To lock an opened drone arm, the operator tightens a sleeve by hand over the two half shells of its fold joint. Positions are along the arm from the aircraft's centre.

1. The inboard half has an M45 x 3 thread from 376 to 395 mm, and is 41 mm across behind it.
2. Together the closed shells form a cone, 45 mm across at 401 and 47.6 at 418. Only this cone may draw tight, also after wear.
3. The outboard shell starts at 401.3. Loosened, the sleeve must clear it and stay on the arm, where a 46 mm ring ends at 326.
4. A 54 mm collar begins at 424.
5. A hose runs below the locked sleeve, its near side at least 28 mm from the axis.
6. Gloved, wet hands give about 3 N m.
7. Thrust bends the joint with up to 41 N m at the cone.

Quantity: 2,000 a year.

Everything that works here is round and on one axis, so the sleeve is turned from 6061-T6 and anodised. It is 43.5 mm long and 55 across, just inside the hose.

Its mouth copies the shells' cone, which widens by 2.6 mm over 17. That is about 4.4 degrees a side, shallow enough to stick by friction. Tight, the sleeve ends at 415.5, so 2.5 mm of the cone is left for take-up before anything else can touch. Between thread and cone the bore is 45.2 mm, which clears the thread's crests.

To free the outboard shell the sleeve must move back 14.2 mm. Five and a half turns give 16.5. It then runs off the thread, slides over the 41 mm part and stops at the ring.

Ten flutes, 1.3 mm deep, give wet gloves a grip and leave 3.7 mm of metal over the thread. The nose tapers to 50 mm.

The model, in FreeCAD:

```python
"""Lock sleeve."""

import FreeCAD as App
import Part
from FreeCAD import Vector

LAP = 401
CONE_END = 418
THREAD_D = 45
CONE_D = 47.6
SLEEVE_START, SLEEVE_D, NOSE_D, NOSE_L = 372, 55, 50, 7
TAKE_UP = 2.5  # the sleeve can run on so far before its thread or its nose meets anything, so that only its cone draws tight
SLEEVE_END, SLEEVE_BORE = CONE_END - TAKE_UP, THREAD_D + 0.2  # the bore between thread and cone clears the thread's crests
FLUTES, FLUTE_START, FLUTE_DEEP, FLUTE_FLAT, FLUTE_R = 10, 380, 1.3, 3, 5


def turned(points):
    """A solid of revolution from (radius, place along the axis) points."""
    profile = [Vector(a, r, 0) for r, a in points]
    face = Part.Face(Part.makePolygon(profile + profile[:1]))
    return face.revolve(Vector(0, 0, 0), Vector(1, 0, 0), 360)


def cone_r(x):
    return THREAD_D / 2 + (CONE_D - THREAD_D) / 2 * (x - LAP) / (CONE_END - LAP)


SLEEVE_OUTSIDE = [(NOSE_D / 2, SLEEVE_END), (SLEEVE_D / 2, SLEEVE_END - NOSE_L), (SLEEVE_D / 2, SLEEVE_START + 3), (SLEEVE_D / 2 - 2, SLEEVE_START)]
SLEEVE_CONE = LAP + (CONE_END - LAP) * (SLEEVE_BORE - THREAD_D) / (CONE_D - THREAD_D)
SLEEVE_INSIDE = [(cone_r(SLEEVE_END), SLEEVE_END), (SLEEVE_BORE / 2, SLEEVE_CONE), (SLEEVE_BORE / 2, LAP - 1 - TAKE_UP)]
FLUTE_AT = SLEEVE_D / 2 - FLUTE_DEEP + FLUTE_R

sleeve = turned([*SLEEVE_OUTSIDE, (THREAD_D / 2, SLEEVE_START), (THREAD_D / 2, LAP - 1.1 - TAKE_UP), *SLEEVE_INSIDE[::-1]])

low, high, half = FLUTE_AT - FLUTE_R, FLUTE_AT + FLUTE_R, FLUTE_FLAT / 2
a = Vector(FLUTE_START, low, half)
b = Vector(FLUTE_START, low, -half)
c = Vector(FLUTE_START, high, -half)
d = Vector(FLUTE_START, high, half)
slot = Part.Wire([
    Part.LineSegment(a, b).toShape(),
    Part.Arc(b, Vector(FLUTE_START, FLUTE_AT, -half - FLUTE_R), c).toShape(),
    Part.LineSegment(c, d).toShape(),
    Part.Arc(d, Vector(FLUTE_START, FLUTE_AT, half + FLUTE_R), a).toShape(),
])
flute = Part.Face(slot).extrude(Vector(SLEEVE_END - FLUTE_START, 0, 0))
sleeve = sleeve.cut([flute.rotated(Vector(0, 0, 0), Vector(1, 0, 0), i * 360 / FLUTES) for i in range(FLUTES)])

result = sleeve
Part.show(result)
```
